Store staff use a touch screen, three push buttons and a key switch on a driverless truck. Design the cover that frames the screen and holds these controls.

From the centre of the metal back's rear face, y up, z toward the user:

- The back is 340 high, 342 wide at the bottom and 322 at the top. It has leaning flanges with M4 threads at x ±110, z 14, top and bottom.
- The display body is 276 × 208, centred at y 32, with its front at z 58.5. The visible area of 238 × 182 is glass that stands out to z 61, and must stay free.
- Controls: 22 mm panel type, 47 deep behind the panel, collars 29.5 across, in one row below the screen.
- It must come off forwards, with the controls in it.
- Indoor use, wiped with disinfectant, no sharp edges. Moulds must be cheap: 300 a year.

At 300 a year with little money for moulds, vacuum-forming suits a shallow open box. It is formed from ABS sheet with walls of about 3 mm; the window is routed and the holes are drilled afterwards. Left square, these cut edges and the rim would be sharp to the hand. So the window and the rim are broken by 0.5 on both faces after cutting; the holes, which collars, nuts and screw heads cover, are deburred.

The box is 347 high, 352 wide at the bottom and 330 at the top. Sideways it clears the back by about 1 mm or more, and between its 3 mm walls it is 341 high, which gives the back 0.5 a side. At 346 it would have no play: if it came out 0.25 too tight on each side, it would wedge nearly 5 mm short of its place. A male mould keeps the inside to size, and the screws draw the walls in. Its walls lean in by 3° to leave the mould. Corners of R 30 and a front edge of R 12 keep the sheet from thinning sharply and are easy to wipe.

The display's front sets the depth: at 62 overall, the panel's inner face lies half a millimetre ahead of it. The 47 mm controls then still have 10 mm or more behind them for their leads.

The window is 240 × 184, 1 mm larger than the visible area all round. Four 22.5 holes lie in a row at y −130, at least 57 apart. Four 4.5 holes in the top and bottom walls take the fixing screws.

The part in FreeCAD (millimetres):

```python
"""Screen housing."""

import math
import FreeCAD as App
import Part
from FreeCAD import Vector

SCREEN_LOW, SCREEN_HIGH, SCREEN_H, SCREEN_R, SCREEN_DEPTH, SCREEN_WALL, SCREEN_DRAFT = 352, 330, 347, 30, 62, 3, 3  # the height gives the back 0.5 a side
WINDOW_W, WINDOW_H, WINDOW_UP, CONTROL_DOWN = 240, 184, 32, 130
BUTTON_XS, KEY_X, PANEL_HOLE = (-113, 56, 113), -56, 22.5
HOUSING_SCREW_XS, HOUSING_SCREW_Z = (-110, 110), 14
EDGE_BREAK = 0.5  # on window and rim; the holes are covered, and only deburred
CLEAR = {3: 3.4, 4: 4.5, 5: 5.5, 6: 6.6, 8: 9, 10: 11, 12: 13.5, 16: 17.5}


def shape(*corners):
    """A closed outline through corners (u, v, radius), rounded at each."""
    points = [Vector(u, v, 0) for u, v, radius in corners]
    arcs = []
    for i, (u, v, radius) in enumerate(corners):
        corner = points[i]
        back = (points[i - 1] - corner).normalize()
        ahead = (points[(i + 1) % len(points)] - corner).normalize()
        half = back.getAngle(ahead) / 2
        inward = (back + ahead).normalize()
        reach = radius / math.tan(half)
        middle = corner + inward * (radius / math.sin(half) - radius)
        arcs.append((corner + back * reach, middle, corner + ahead * reach))
    edges = []
    for i, arc in enumerate(arcs):
        edges.append(Part.Arc(*arc).toShape())
        edges.append(Part.LineSegment(arc[2], arcs[(i + 1) % len(arcs)][0]).toShape())
    return Part.Wire(edges)


def pane(u0, u1, v0, v1, radius):
    return shape(*[(u, v, radius) for u, v in ((u0, v0), (u1, v0), (u1, v1), (u0, v1))])


def symmetric(*right):
    """The outline whose right half runs up through these corners."""
    return shape(*right, *[(-c[0], *c[1:]) for c in reversed(right)])


def housing_outline(inset):
    taper = (SCREEN_LOW - SCREEN_HIGH) / 2 / SCREEN_H * inset
    r = SCREEN_R - inset
    return symmetric((SCREEN_LOW / 2 - inset - taper, inset - SCREEN_H / 2, r), (SCREEN_HIGH / 2 - inset + taper, SCREEN_H / 2 - inset, r))


def housing_body(inset, rim):
    """All that lies `inset` within the outer face; at the very rim the inset is `rim`, which breaks the edge."""
    depth, draft = SCREEN_DEPTH - inset, math.tan(math.radians(SCREEN_DRAFT))
    sections = [housing_outline(rim)]
    for z in (EDGE_BREAK, depth):
        sections.append(housing_outline(inset + z * draft).translated(Vector(0, 0, z)))
    body = Part.makeLoft(sections, True, True)
    return body.makeFillet(12 - inset, [e for e in body.Edges if e.CenterOfMass.z > depth - 0.01])


def housing_screw_places():
    """On the top and bottom walls, square to them: each a point and the direction outwards."""
    draft = math.radians(SCREEN_DRAFT)
    y = SCREEN_H / 2 - HOUSING_SCREW_Z * math.tan(draft)
    return [(Vector(x, way * y, HOUSING_SCREW_Z), Vector(0, way * math.cos(draft), math.sin(draft))) for way in (1, -1) for x in HOUSING_SCREW_XS]


housing = housing_body(0, EDGE_BREAK).cut(housing_body(SCREEN_WALL, SCREEN_WALL - EDGE_BREAK))

window = pane(-WINDOW_W / 2, WINDOW_W / 2, WINDOW_UP - WINDOW_H / 2, WINDOW_UP + WINDOW_H / 2, 4)
housing = housing.cut(Part.Face(window).extrude(Vector(0, 0, SCREEN_DEPTH)))

# the window's edges on the panel's inner and outer face
window_edges = []
for edge in housing.Edges:
    c = edge.CenterOfMass
    on_panel = min(abs(c.z - SCREEN_DEPTH), abs(c.z - (SCREEN_DEPTH - SCREEN_WALL))) < 0.01
    if on_panel and abs(c.x) < WINDOW_W / 2 + 0.01 and abs(c.y - WINDOW_UP) < WINDOW_H / 2 + 0.01:
        window_edges.append(edge)
housing = housing.makeChamfer(EDGE_BREAK, window_edges)

holes = [Part.makeCylinder(PANEL_HOLE / 2, SCREEN_DEPTH, Vector(x, -CONTROL_DOWN, 0)) for x in (KEY_X, *BUTTON_XS)]
for spot, out in housing_screw_places():
    holes.append(Part.makeCylinder(CLEAR[4] / 2, 12, spot - out * 6, out))
housing = housing.cut(holes)

result = housing
Part.show(result)
```
